- Datum: middle of the lower end, which stands on the yoke of an E-shaped magnet core; z up.
- Core: middle leg 16 × 18 mm up to z 21; outer legs start at x ±21.
- Armature: a leg of the same section enters from above. Its face moves from z 27 to 21, and its yoke, 18 mm wide in y, comes down to z 29.
- Job: carry and insulate 2600 turns of 0.236 mm enamelled wire at 220 V, with close to 4 mm between coil and outer legs.
- Two return springs stand on top at y ±17.5: outside 8 mm, wire 0.6 mm, up to 5.4 N each.
- Room in y: ±22.7 inside x ±8, where the legs of a moving carrier pass. Posts 9 mm across stand at (±20.2, ±25.2).
- The coil runs hot, at 4.5 W; flame-retardant material is needed.
- Yearly need: 50,000.

A thin, hot, insulating spool with two flanges suits injection moulding in flame-retardant PA6 with 30 % glass. Two slides form the space between the flanges.

- The opening is 16.6 × 18.6 mm at both ends and tapers by 0.5° towards the middle. About 0.18 mm a side remains there round the leg.
- At 28 mm high, it still surrounds the armature's leg by 1 mm at rest and stays 1 mm below the yoke when closed.
- Walls of 1.2 mm and flanges of 1.5 mm leave 25 mm of winding height. The copper section is 2600 × 0.0437 = 114 mm². A 7.5 mm build gives 187 mm², a fill of 0.61, and ends 4 mm from the outer legs.
- The flanges are 41 × 44 mm, so they clear the outer legs by 0.5 mm and reach under the springs. Corners of 7 mm radius clear the posts.
- Two pegs, 6 mm across and 2 mm high, centre the springs, whose inside is 6.8 mm.

The model, in build123d:

```python
"""Bobbin."""

from build123d import *

DRAFT = 1
CUT = Mode.SUBTRACT
SIDES = (-1, 1)
STACK = 18
MAGNET_X = 30
CENTRE_LEG = 16
OUTER_LEG = 9
BOBBIN_H, BOBBIN_WALL, BOBBIN_FLANGE, BOBBIN_PLAY = 28, 1.2, 1.5, 0.6
RETURN_Y = 17.5


def pm(half, middle=0):
    return middle - half, middle + half


def drafted(outline, span, axis="z", mode=Mode.ADD, draft=DRAFT):
    """Extrudes an outline along an axis from span[0] to span[1], narrowing by the draft."""
    plane, way = {"x": (Plane.YZ, 1), "y": (Plane.XZ, -1), "z": (Plane.XY, 1)}[axis]
    start, end = (way * s for s in span)
    face = outline.faces()[0]
    solid = Solid.extrude_taper(face, (0, 0, abs(end - start)), draft) if draft else Solid.extrude(face, (0, 0, abs(end - start)))
    return add(plane * Pos(0, 0, start) * (solid if end > start else solid.mirror(Plane.XY)), mode=mode)


def block(x, y, z, axis="z", r=0, mode=Mode.ADD, draft=DRAFT):
    """A drafted block between limits; it is widest at the first limit on its axis."""
    span, u, v = {"x": (x, y, z), "y": (y, x, z), "z": (z, x, y)}[axis]
    return prism([(u[0], v[0]), (u[1], v[0]), (u[1], v[1]), (u[0], v[1])], span, axis, r, mode, draft)


def prism(points, span, axis="z", r=0, mode=Mode.ADD, draft=DRAFT):
    anticlockwise = sum(a[0] * b[1] - a[1] * b[0] for a, b in zip(points, points[1:] + points[:1])) > 0
    with BuildSketch() as outline:
        Polygon(*(points if anticlockwise else points[::-1]), align=None)
        if r:
            fillet(outline.vertices(), r)
    return drafted(outline.sketch, span, axis, mode, draft)


def boss(at, d, span, axis="z", mode=Mode.ADD, draft=DRAFT):
    with BuildSketch() as outline:
        with Locations(at):
            Circle(d / 2)
    return drafted(outline.sketch, span, axis, mode, draft)


BOBBIN_TUBE = (CENTRE_LEG + BOBBIN_PLAY + 2 * BOBBIN_WALL, STACK + BOBBIN_PLAY + 2 * BOBBIN_WALL)

with BuildPart() as bobbin:
    with BuildSketch():
        RectangleRounded(*BOBBIN_TUBE, BOBBIN_WALL)
    extrude(amount=BOBBIN_H)
    for end, inner in ((0, BOBBIN_FLANGE), (BOBBIN_H, BOBBIN_H - BOBBIN_FLANGE)):
        block(pm(MAGNET_X - OUTER_LEG - 0.5), pm(22), (inner, end), r=7)
        block(pm((CENTRE_LEG + BOBBIN_PLAY) / 2), pm((STACK + BOBBIN_PLAY) / 2), (end, BOBBIN_H / 2), mode=CUT, draft=0.5)
    for s in SIDES:
        boss((0, s * RETURN_Y), 6, (BOBBIN_H, BOBBIN_H + 2))

result = bobbin.part
```
